- Catches spills under three test tube racks and leads each rack to its place when it is set down by hand.
- It lies in a metal tray, 195 x 387 mm inside, walls 40 mm high. Datum: tray centre line (x) and the tray's front face (y); the inside begins at y 1.5. From 27.5 mm above the tray's floor, the tray's grip stands 2.7 mm inward from the front wall, and its two screw heads 5.7 mm.
- Each rack stands on the lower edges of two walls. These are 126 mm long in x and 1.5 thick, with outer faces 108 apart in y. Between them there is free height of 50 mm.
- Rack centres: x 17; y 78, 189 and 300. A needle must find each tube, so a rack may shift by 0.5 mm at most.
- Must hold the 0.5 L of one full rack.
- Flammable solvents: charge on the racks has to drain to the tray.
- A full rack weighs about 11 N. It is lifted out and wiped. 800 yearly.

Charge must drain through the part, and it must not leak. A one-piece moulding in dissipative polypropylene does both.

The shell is 2 mm thick and 27 mm high, with 1 degree of draft. Its rim passes 0.5 mm under the tray's grip, so the liner is lifted out rear end first. Its trough has a floor 126.4 mm wide, which leaves 0.2 mm at each end of the 126 mm rack walls. Above 5 mm the trough's sides lean out at about 45 degrees up to 17 mm, so a rack set down off centre slides into place in x.

In y, six fins do the same. Each rack straddles two of them, 80 mm apart. They are 1.6 mm thick and 104.6 mm long at the foot, against 105 mm between the rack's walls, and taper toward the top.

The gaps at the racks are this small because the liner itself can shift. It is 194.5 x 386.5 mm at the rim and has 0.25 mm of play each way in the tray; with 0.5 mm at the racks that would make 0.75 mm, 0.25 mm over the limit. With 0.2 mm, a rack can shift by about 0.25 + 0.2 = 0.45 mm, which is within it.

Filled to the top of the slopes, the trough holds about 2,040 mm² x 382 mm = 0.78 L, more than one full rack.

CAD program (build123d, mm):

```python
"""Tray liner."""

from build123d import *

Y = Vector(0, 1, 0)
CUT, KEEP = Mode.SUBTRACT, Mode.INTERSECT
T = 1.5  # sheet thickness and inside bend radius
BEND = 2 * T
BASE_Z = 15
FLOOR_Z = BASE_Z + T
TRAY_X = -228
TRAY_W = 198
TRAY_L = 390
RUNNER_T = 6
TRAY = Pos(TRAY_X, 0, FLOOR_Z + RUNNER_T)
RACK_X = -211
RACK_Y = 78
RACK_PITCH = 111
RACK_D = 108
RACK_WALL = 126
LINER_T = 2
LINER_H = 27
RACKS = [Pos(RACK_X, RACK_Y + RACK_PITCH * i, FLOOR_Z + RUNNER_T + T + LINER_T) for i in range(3)]


def prism(plane, points, start, end, mode=Mode.ADD):
    """An outline of (u, v) or (u, v, corner radius), extruded along the plane's normal."""
    extrude(plane.offset(start) * outline(points), end - start, dir=plane.z_dir, mode=mode)


def outline(points):
    with BuildSketch() as sketch:
        with BuildLine():
            Polyline([p[:2] for p in points], close=True)
        make_face()
        for u, v, r in (p for p in points if len(p) == 3):
            fillet(sketch.vertices().sort_by_distance((u, v, 0))[0], r)
    return sketch.sketch


def rounded(w, h, r, at=(0, 0)):
    with BuildSketch() as sketch, Locations(at):
        RectangleRounded(w, h, r) if r else Rectangle(w, h)
    return sketch.sketch


def drafted(sketch, z0, z1, draft):
    """A sketch drawn from z0 to z1, narrowing on its way."""
    body = extrude(sketch, abs(z1 - z0), taper=draft, mode=Mode.PRIVATE)
    return Pos(0, 0, z0) * (body if z1 > z0 else body.mirror(Plane.XY))


# 0.2 at the racks, as the liner's own play of 0.25 in the tray adds to it
middle, half, end = RACK_X - TRAY_X, RACK_WALL / 2 + 0.2, RACK_D / 2 - T - 0.2
side = [(half, LINER_T), (half + 0.1, 5), (half + 12, 17), (half + 60, 20), (half + 60, 40)]
trough = outline([(middle - x, z) for x, z in side[::-1]] + [(middle + x, z) for x, z in side])
with BuildPart() as fin:
    add(drafted(rounded(1.6, RACK_D, 0), 1, 16, 0.6))
    prism(Plane.YZ, [(-end, 1), (end, 1), (end - 0.1, 5), (end - 9, 15), (9 - end, 15), (0.1 - end, 5)], -2, 2, KEEP)
walls = ((0, offset(trough, LINER_T), Mode.ADD), (LINER_T, trough, CUT))
with BuildPart() as part:
    for inset, section, mode in walls:
        with BuildPart(mode=mode) as body:
            add(drafted(rounded(TRAY_W - BEND - 0.5 - 2 * inset, TRAY_L - BEND - 0.5 - 2 * inset, 5 - inset, (0, TRAY_L / 2)), LINER_H, inset, 1))
            fillet(body.edges().group_by(Axis.Z)[0], 3 - inset)
            extrude(Plane.XZ * section, TRAY_L, dir=Y, mode=KEEP)
    with Locations(*[TRAY.inverse() * p * Pos(x, 0, -T - LINER_T) for p in RACKS for x in (-40, 40)]):
        add(fin.part)

result = part.part
```
